A pair of cams, in step on one slow motor shaft, winds the spring of a jumping toy and lets it go suddenly, twice in every turn; that makes 100,000 cams a year. Each sits on a key 8 mm round with flats 6 mm apart, has 7.5 mm of width between its seat and a side plate, and pushes up a straight wooden edge whose near corner lies 14 mm behind the shaft. The edge starts 12.7 mm above the shaft, must be lifted by at least 20 mm against up to 7 N shared by the two cams, and then has to drop back freely; nothing may reach further than 40 mm from the shaft, and the motor gives about 0.14 N m at the peak of winding, and 0.43 N m between the two cams if a child stalls it.

Two releases a turn mean two lobes and two steps. Each lobe is half a disc of 25 mm radius, set 13.9 mm off the shaft, so one plain arc gives a steadily growing reach. The tips end 38.7 mm from the shaft, inside the 40 mm limit. There the edge stands √(38.7² − 14²) = 36.1 mm up, a lift of 23.4 mm.

Past the tip a straight face drops to about 11 mm from the shaft, and the edge falls free. The tips are rounded by 3 mm, so that they don't splinter or dig in.

Both cams are laser-cut from 6 mm plywood with one program, so their steps let go together if both cams face the right way. The key also takes a cam back to front. One cam turned so would hold the edge up past the other's step and let it down slowly; two would run their straight faces up against the edge and stall the motor. So check, before the side plates go on, that the two outlines line up when seen along the shaft, and that the tip behind the shaft has its curved side on top and its straight face below. The thickness uses most of the 7.5 mm and spreads the rubbing. In a stall, at 0.22 N m for each cam, the key's flats press on the wood with about 8 MPa at most. The lobes overlap by 3 mm across the centre, which joins them on both sides of the hole.

The part in OpenSCAD (millimetres):

```openscad
// Cam.

$fn = 96;

CAM_PLY = 6;
LOBE_R = 25;
LOBE_OFFSET = 13.9;
STEP_OFFSET = 1.5;
TIP_R = 3;
KEY_D = 8;
KEY_AF = 6;

eps = 0.01;

function arc(centre, r, from, to, steps) =
    [for (i = [0 : steps])
        let (a = from + (to - from) * i / steps)
        centre + r * [cos(a), sin(a)]];

module two_flats(diameter, across_flats) {
    intersection() {
        circle(d = diameter);
        square([2 * diameter, across_flats], center = true);
    }
}

// Half disc with its upper corner rounded to TIP_R
module lobe() {
    centre = [STEP_OFFSET, LOBE_OFFSET];
    reach = LOBE_R - TIP_R;
    tip = centre + [-TIP_R, sqrt(reach * reach - TIP_R * TIP_R)];
    blend = 90 + asin(TIP_R / reach);  // where the tip runs into the lobe

    polygon(concat(
        arc(tip, TIP_R, 0, blend, 32),
        [for (i = [1 : $fn])
            let (a = blend + (270 - blend) * i / $fn)
            centre + LOBE_R * [cos(a), sin(a)]]
    ));
}

difference() {
    linear_extrude(CAM_PLY)
        for (a = [0, 180])
            rotate(a) lobe();

    translate([0, 0, -eps])
        linear_extrude(CAM_PLY + 2 * eps)
            two_flats(KEY_D, KEY_AF);
}
```
